A robot's wrist must carry two small grippers side by side, their axes 55 mm either side of the wrist's along x. The wrist's face has a 31.5 mm pilot bore 4 deep, four M6 threads on a 50 circle at 45° and a 6 mm pin hole at (25, 0); its 20 mm shaft stands in the pilot and brings hoses down a 14 mm bore. Each gripper, 44 across and 0.24 kg with its workpiece, has a 22 mm pilot 3 high, M4 threads 16 either side of its axis along x, and a 3 mm pin hole at y = +16 for the one at -55 and y = -16 for the other. The wrist turns at up to 2,000°/s, and 20 are built a year.

At full speed each gripper pulls outward with 0.24 x 0.055 x 35² = 16 N, so strength does not set the size. Aluminium 6061 keeps the wrist's inertia low.

The outline of 160 x 65 covers both grippers and leaves 3 mm beyond them. Ten millimetres of thickness comes from the screws. The M6 heads sink 6.5 from below and leave 3.5 under them; the M4 heads sink 4.5 from above.

A 3.5 mm boss centres the plate in the wrist, with a 21 mm recess for the shaft's end and a 14 mm hole for the hoses. One diamond pin at 25 sets the angle without fighting the boss. Its collar lies in a recess under the wrist's face and cannot work out.

Each gripper has its own 22 mm bore and 3 mm pin. The plate is milled from both sides, tumbled and anodised.

The model, in CadQuery:

```python
"""Tool plate."""

import math
import cadquery as cq

LEAD_IN = 0.5  # chamfer at the mouth of seats
PLAY = 0.03  # comes off a spigot that slips into an H7 bore
CLEAR = {4: 4.5, 6: 6.6}  # ISO 273 clearance holes
SINK = {4: (8, 4.5), 6: (11, 6.5)}  # DIN 974 counterbores: diameter, depth


def ring(d, count, start=0, x=0):
    """A bolt circle about (x, 0)."""
    angles = [math.radians(start + 360 * k / count) for k in range(count)]
    return [(x + d / 2 * math.cos(a), d / 2 * math.sin(a)) for a in angles]


DOWEL_D = 6
DIAMOND_RECESS = (1.2, 2.2)
SHAFT_D = 20
SHAFT_BORE = 14
TOOL_PLATE, TOOL_PLATE_T, GRIPPER_PITCH = (160, 65), 10, 110
TOOL_SCREWS, TOOL_PIN, TOOL_PILOT, PILOT_DEEP = ring(50, 4, 45), [(25, 0)], 31.5, 4  # ISO 9409-1-50-4-M6
GRIPPER_SCREWS = [(-16, 0), (16, 0)]
GRIPPER_PILOT, GRIPPER_PIN = 22, (0, 16)

# The underside, seen from below: x as in the part, y reversed
UNDERSIDE = cq.Plane(origin=(0, 0, -TOOL_PLATE_T), xDir=(1, 0, 0), normal=(0, 0, -1))


def make_tool_plate():
    stations = [(-GRIPPER_PITCH / 2, 0), (GRIPPER_PITCH / 2, 0)]

    # Plate with the pilot spigot, and the holes from the top
    plate = (
        cq.Workplane("XY")
        .rect(*TOOL_PLATE)
        .extrude(-TOOL_PLATE_T)
        .edges("|Z")
        .chamfer(3)
        .faces(">Z")
        .workplane()
        .circle((TOOL_PILOT - PLAY) / 2)
        .circle((SHAFT_D + 1) / 2)
        .extrude(PILOT_DEEP - 0.5)
        .pushPoints([(0, 0)])
        .hole(SHAFT_BORE)
        .pushPoints(TOOL_PIN)
        .cboreHole(DOWEL_D, DOWEL_D + 2 * DIAMOND_RECESS[0], DIAMOND_RECESS[1])
        .pushPoints([(x + u, v) for x, _ in stations for u, v in GRIPPER_SCREWS])
        .cboreHole(CLEAR[4], *SINK[4])
    )

    # Gripper seats with a lead-in, and the tool screws, from the underside
    return (
        plate.copyWorkplane(cq.Workplane(UNDERSIDE))
        .pushPoints(stations)
        .cskHole(GRIPPER_PILOT, GRIPPER_PILOT + 2 * LEAD_IN, 90)
        .pushPoints([(x, math.copysign(GRIPPER_PIN[1], x)) for x, _ in stations])
        .cskHole(3, 3 + 2 * LEAD_IN, 90)
        .pushPoints(TOOL_SCREWS)
        .cboreHole(CLEAR[6], *SINK[6])
    )


result = make_tool_plate()
```
